When a farm drone is packed for the road, two folded arms lie beside each side rail, held by snap clips; this part carries both clips of one side. Take the datum on the rail's outer face at mid-length and mid-height, x outward and z up. The rail is a box 60 mm high and offers M4 threads at z ±17. The upper clip's flat back, 18 × 18 mm, must seat at x 47.6, z 91.3, and the lower one's at x 34.9, z −90.7. Both face straight outward, and each is held by one M4 screw driven from outside. Pressing an arm in or pulling it out takes about 60 N. The part sees rain, fertiliser and road shocks, and 800 are needed a year.

A pull of 60 N at the upper clip bends the part most at the upper rail screw, with 60 × (91.3 − 17) = 4.5 N·m, so it wants depth more than mass. I mould it in PA6-GF30 as a bow of I section, 22 mm wide, with flanges and web of 2.5 mm. The pockets open to both sides with 0.6° of draft, so a plain two-part mould releases it.

The bow is 12 mm thick where it lies on the rail. Boxed windows there keep the two M4 screws from crushing the section. Behind each clip seat a slot 7.2 mm wide traps a 7 mm lock nut behind 3.5 mm of wall, so the clip goes on with one key from outside. The screw holes run across the mould's pull and are drilled afterwards, which saves slides.

The model, in build123d:

```python
"""Clip holder. The origin is the brief's datum and x points outward, but here y is up and z runs along the rail."""

from collections import namedtuple
from functools import cache
from math import cos, radians, sin
from build123d import *

ARM_Z = 660
FRAME_H = 60
PAD_X = 190
PAD_Y = 358
SWEEP = 11
END_PAD_Y = 426
END_PAD_DROP = 2
RISE = 8.5
RAIL_X = 165
RAIL_W = 25
TUBE_D = 42
SIDE_ARM, END_ARM, FOLD_LEAN, CANT = 802, 520, 14, 4
FRONT_FOLD, REAR_FOLD, END_FOLD = 96, 98, 98  # the side arms' pins lean forward: the rear arms fold down, then the front arms up over them
PIN_X = 32
PIN_Y = 14
DROP_X = (-47, -113)
CLIP_BACK = 9
HOLDER_T, HOLDER_W, HOLDER_WALL, HOLDER_SCREW_Z, CLIP_NUT_WALL = 12, 22, 2.5, 17, 3.5
ADD = Mode.ADD
CUT = Mode.SUBTRACT
X, Y, Z = Vector(1, 0, 0), Vector(0, 1, 0), Vector(0, 0, 1)
SIDES = (1, -1)
CLEAR = {3: 3.4, 4: 4.5, 5: 5.5, 6: 6.6, 8: 9, 12: 12.5, 20: 20.5}
POINT = 0.3  # height of a drill's point, in diameters
Hole = namedtuple("Hole", "at along d depth tap tap_depth ream sink", defaults=(0, 0, False, 0))


def plain(at, along, d, depth, ream=False):
    return Hole(Vector(at), Vector(along), d, depth, ream=ream)


def point(place, x=0, y=0, z=0):
    return (place * Pos(x, y, z)).position


def way(place, v):
    return point(place, *v) - place.position


def outline(points, r=0):
    """A polygon whose corners (x, y) or (x, y, radius) are rounded."""
    with BuildSketch(mode=Mode.PRIVATE) as sketch:
        area = sum(a[0] * b[1] - b[0] * a[1] for a, b in zip(points, points[1:] + points[:1]))
        Polygon(*[p[:2] for p in points][:: 1 if area > 0 else -1], align=None)
        for p in points:
            if radius := p[2] if len(p) > 2 else r:
                fillet(sketch.vertices().sort_by_distance((p[0], p[1], 0))[0], radius)
    return sketch.sketch


def prism(sketch, plane, length, draft=0, mode=ADD):
    extrude(plane * sketch, length, dir=plane.z_dir, taper=draft, mode=mode)


def block(x, y, z, r=0, draft=0, mode=ADD, edge=0):
    """A block over the spans x and y that runs, and narrows by its draft, from the first z to the second. r rounds its corners, edge the rim of its far end."""
    flip = 1 if z[1] > z[0] else -1
    corners = [(x[0], flip * y[0]), (x[1], flip * y[0]), (x[1], flip * y[1]), (x[0], flip * y[1])]
    with BuildPart(mode=Mode.PRIVATE) as body:
        prism(outline(corners, r), Plane((0, 0, z[0]), X, Z * flip), abs(z[1] - z[0]), draft)
        if edge:
            fillet(body.edges().group_by(Axis.Z)[-1 if flip > 0 else 0], edge)
    add(body.part, mode=mode)


def span(half, middle=0):
    return middle - half, middle + half


def drill(holes):
    """Cuts each hole with its drill's point; threads are plain, at the major diameter."""
    cutters = []
    for h in holes:
        steps = [(h.tap / 2, 0), (h.tap / 2, h.tap_depth), (h.d / 2, h.tap_depth)] if h.tap else [(h.sink / 2, 0), (h.d / 2, (h.sink - h.d) / 2)] if h.sink else [(h.d / 2, 0)]
        section = outline([(0, 0), *steps, (h.d / 2, h.depth), (0, h.depth + POINT * h.d)]).face()
        cutters.append(Plane(h.at, z_dir=h.along) * Solid.revolve(Plane.XZ * section, 360, Axis.Z))
    add(cutters, mode=CUT)


Arm = namedtuple("Arm", "name hinge head length clockwise blades tab drop aft fold")


def arm(name, azimuth, fold_roll, cant, clockwise, blades, tab, drop=None):
    """hinge: the fork's seat on the frame, y the way it folds. head: the tube's axis under the motor. aft: which of the head's y points to the tail."""
    sx, sy = (1 if cos(radians(azimuth)) > 0 else -1), (1 if sin(radians(azimuth)) > 0 else -1)
    if drop is None:
        root, length = Pos(0, sy * END_PAD_Y, ARM_Z - END_PAD_DROP) * Rot(0, 0, azimuth) * Rot(0, -RISE, 0), END_ARM
    else:
        root, length = Pos(sx * PAD_X, sy * PAD_Y, ARM_Z) * Rot(0, 0, azimuth), SIDE_ARM
    return Arm(name, root * Rot(fold_roll, 0, 0), root * Pos(length, 0, 0) * Rot(cant, 0, 0), length, clockwise, blades - azimuth, tab, drop, sx, END_FOLD if drop is None else REAR_FOLD if sy > 0 else FRONT_FOLD)


ARMS = [arm("nose", -90, -90, 0, True, 127, 0),
        arm("front left", -SWEEP, FOLD_LEAN, -CANT, True, 26, 0, DROP_X[0]),
        arm("rear left", SWEEP, 180 + FOLD_LEAN, CANT, False, 137, 150, DROP_X[1]),
        arm("tail", 90, -90, 0, False, 169, 0),
        arm("rear right", 180 - SWEEP, -FOLD_LEAN, -CANT, True, 70, 30, DROP_X[1]),
        arm("front right", 180 + SWEEP, 180 - FOLD_LEAN, CANT, False, 82, -70, DROP_X[0])]
NOSE_ARM, FRONT_LEFT, REAR_LEFT, TAIL_ARM, REAR_RIGHT, FRONT_RIGHT = ARMS


def folded(a, angle):
    return a.hinge * Pos(PIN_X, PIN_Y) * Rot(0, 0, angle) * Pos(-PIN_X, -PIN_Y)


def clip_place(a):
    """Where the folded tube passes the middle of the rail: x the way it leaves."""
    tube = folded(a, a.fold)
    along = way(tube, X)
    return Plane(tube.position - along * (tube.position.Y / along.Y), a.aft * X, Y).location


HOLDER = Pos(RAIL_X + RAIL_W, 0, ARM_Z) * Rot(90, 0, 0)
CLIP_SEATS = [point(HOLDER.inverse() * clip_place(a), -TUBE_D / 2 - CLIP_BACK) for a in (FRONT_LEFT, REAR_LEFT)]


def holder_holes():
    return [*[plain(at, -X, CLEAR[4], CLIP_NUT_WALL + 1) for at in CLIP_SEATS], *[plain((HOLDER_T, s * HOLDER_SCREW_Z, 0), -X, CLEAR[4], HOLDER_T + 1) for s in SIDES]]


@cache
def holder_blank():
    """A bow of I section, with a boxed window at each screw; those behind the clips trap their nuts."""
    (x, high, _), (u, low, _), h = *CLIP_SEATS, FRAME_H / 2
    bow = outline([(0, -h - 3, 8), (u - 15, low + 4, 10), (u - 15, low - 10, 4), (u, low - 10, 4), (u, low + 14, 10), (HOLDER_T, 5 - h, 4),
                   (HOLDER_T, h - 3, 6), (x, high - 14, 10), (x, high + 10, 4), (x - 15, high + 10, 4), (x - 15, high - 9, 16), (0, h + 2, 10)])
    with BuildSketch() as pockets:
        add(bow)
        offset(amount=-HOLDER_WALL)
        with Locations(*[(h.at.X - 7, h.at.Y) for h in holder_holes()]):
            Rectangle(20, 12, mode=CUT)
    with BuildPart() as holder:
        prism(bow, Plane.XY, HOLDER_W / 2, 0.6)
        for pocket in pockets.faces():
            prism(pocket, Plane.XY.offset(HOLDER_WALL / 2), HOLDER_W / 2, -0.6, CUT)
        for at in CLIP_SEATS:
            block((at.X - 12.6, at.X - CLIP_NUT_WALL), span(3.6, at.Y), (0, HOLDER_W), 0, -0.6, CUT)
        for s in SIDES:
            block((HOLDER_WALL, HOLDER_T - HOLDER_WALL), span(3.2, s * HOLDER_SCREW_Z), (0, HOLDER_W), 1, -0.6, CUT)
        mirror(about=Plane.XY)
    return holder.part


with BuildPart() as holder:
    add(holder_blank())
    drill(holder_holes())

result = holder.part
```
